- Fixed to the inner face of a drop-down flap. With the flap open it faces up and catches a keyboard tray that sinks under load.
- Datum: the flap's inner face, lower edge and centreline. The flap is 863 x 98.5 x 15; its outer face must stay unmarked.
- The flap turns on pins 10.5 up and 7.6 in front of its inner face. The cabinet's top is 4 above the shut flap.
- Open, at 95 degrees, the flap's inner face is 24 below the tray's board at a point 59 up, and falls away from there. The board spans x = ±406.5; the tray's sides, outside it, hang 3 lower.
- Shut, the tray's front edge is 25 behind the inner face.
- Hinges fill the lowest 35 at x = ±320; stops stand beyond x = ±422.
- Load: about 200 N, spread along the length, if 8 kg bears on the tray's front edge.
- 10,000 a year.

The rail must come close to the tray without rubbing. At 18 mm thick it leaves about 6 mm under the tray when the flap is open, and 7 mm in front of it when shut.

It is 35 high and sits from about 59 to 94 up the flap, well above the hinges. Its upper rear corner then swings on an 87 mm radius, less than the flap's own corner, so it can't be what touches the top. The 790 length supports the tray over most of its width and stays clear of the stops.

I rip it from MDF, bore it and paint it. Four 4 x 25 screws go in from the rear, with their heads sunk 4 mm. They reach 11 mm into the 15 mm flap and stop short of its face. Two short 6 mm dowels locate the rail while the screws go in.

The model, in FreeCAD:

```python
"""Flap rail, drawn about its own middle, which lies 9 behind the flap's inner face and 76.25 above its lower edge.

The flap is shut, with Z up; the rail's -Y face lies on it.
"""

import FreeCAD as App
import Part
from FreeCAD import Vector

FLAP_RAIL_L, FLAP_RAIL_H, FLAP_RAIL_T = 790, 35, 18  # on the open flap this rail lies close under the tray and backs it up
DOWEL_D = 6
SHORT_DOWEL_L = 20
FLAP_SCREW_SINK = 4
SCREW_D = 4


def pair(offset, middle=0):
    return [middle - offset, middle + offset]


FLAP_DOWELS = [(x, 0) for x in pair(224)]
FLAP_SCREWS = [(x, 0) for x in pair(112) + pair(336)]

rail = Part.makeBox(
    FLAP_RAIL_L, FLAP_RAIL_T, FLAP_RAIL_H,
    Vector(-FLAP_RAIL_L / 2, -FLAP_RAIL_T / 2, -FLAP_RAIL_H / 2),
)

inward = Vector(0, 1, 0)
for x, z in FLAP_DOWELS:
    start = Vector(x, -FLAP_RAIL_T / 2, z)
    rail = rail.cut(Part.makeCylinder(DOWEL_D / 2, SHORT_DOWEL_L / 2 + 1, start, inward))

toward_flap = Vector(0, -1, 0)
for x, z in FLAP_SCREWS:
    start = Vector(x, FLAP_RAIL_T / 2, z)
    seat = Vector(x, FLAP_RAIL_T / 2 - FLAP_SCREW_SINK, z)
    rail = rail.cut(Part.makeCylinder((SCREW_D + 0.5) / 2, FLAP_RAIL_T, start, toward_flap))
    rail = rail.cut(Part.makeCylinder(SCREW_D, FLAP_SCREW_SINK, start, toward_flap))
    # 90 degree countersink, as deep as its radius
    rail = rail.cut(Part.makeCone(SCREW_D, 0, SCREW_D, seat, toward_flap))

result = rail
Part.show(result)
```
